Three 1.8 mm wires rise through the turning base of a prosthetic wrist and must not bulge out forwards when the wrist bends; a small guard has to hold them back, 60 a year, indoors, with no load but the wires' own push. Taking the turn axis as origin and the base's top face as zero height, the wires stand at x = -0.5, 1.7 and 3.9 mm, all at y = -10.5 mm, with -y to the front, in a slot that reaches from x = -5.8 to 5.8 mm, and the only thing to fix to is a nylon post from x = 6.3 to 9.9 and y = -14.6 to -9.6 mm, 6.6 mm high. Everything must stay within 23 mm of the axis, where a fixed rim begins, and below 8.5 mm, where the bending hand comes down.

The wires only need a fence in front of them, and the post stands to one side. An L-shaped piece does it: a short leg lies on the post's outer side, and a long leg runs across the post's front and past the last wire, to x = -6 mm. This wire's edge stands at x = -1.4 mm, but the slot lets it shift 4.4 mm sideways, to x = -5.8 mm, and it would slip round the end of a leg that stopped just beyond it. So the long leg runs on 0.2 mm past the end of the slot. Because the L touches two faces of the post, one small screw is enough and the guard can't turn on it.

Both legs are 2.4 mm thick, ample for the push of three wires. The guard ends level with the post's top and starts 2 mm above the base. Its front corners are rounded to 1 mm, and the outer one stays about 20.6 mm from the axis, clear of the fixed rim. It is printed in PA12 powder, since a piece this small can ride along in a build with others and needs no tool.

The model, in CadQuery:

```python
"""Wire guard. Screwed to the post on the turning base, here called the rotor, whose top face lies at z = 83.4, not 0."""

import cadquery as cq

DOME_TOP = 75
ROTOR_H = 8.4
GUARD_POST = ((6.3, 9.9), (-14.6, -9.6), 6.6)
GUARD_T = 2.4
GUARD_END = -6  # x of the long leg's end, past the wires' slot, which ends at -5.8

ROTOR_TOP = DOME_TOP + ROTOR_H
GUARD_SCREW = GUARD_POST[0][1] + GUARD_T, sum(GUARD_POST[1]) / 2, ROTOR_TOP + GUARD_POST[2] - 2.3

((_, x), (y0, y1), height), top = GUARD_POST, ROTOR_TOP + GUARD_POST[2]
guard = (
    cq.Workplane("XY", origin=(0, 0, top))
    .polyline([(x, y1), (x, y0), (GUARD_END, y0), (GUARD_END, y0 - GUARD_T), (x + GUARD_T, y0 - GUARD_T), (x + GUARD_T, y1)])
    .close()
    .extrude(2 - height)
    .edges("|Z")
    .edges("<Y")
    .fillet(1)
    .cut(cq.Workplane("YZ", origin=GUARD_SCREW).circle(1.9 / 2).extrude(-GUARD_T))
)

result = guard
```
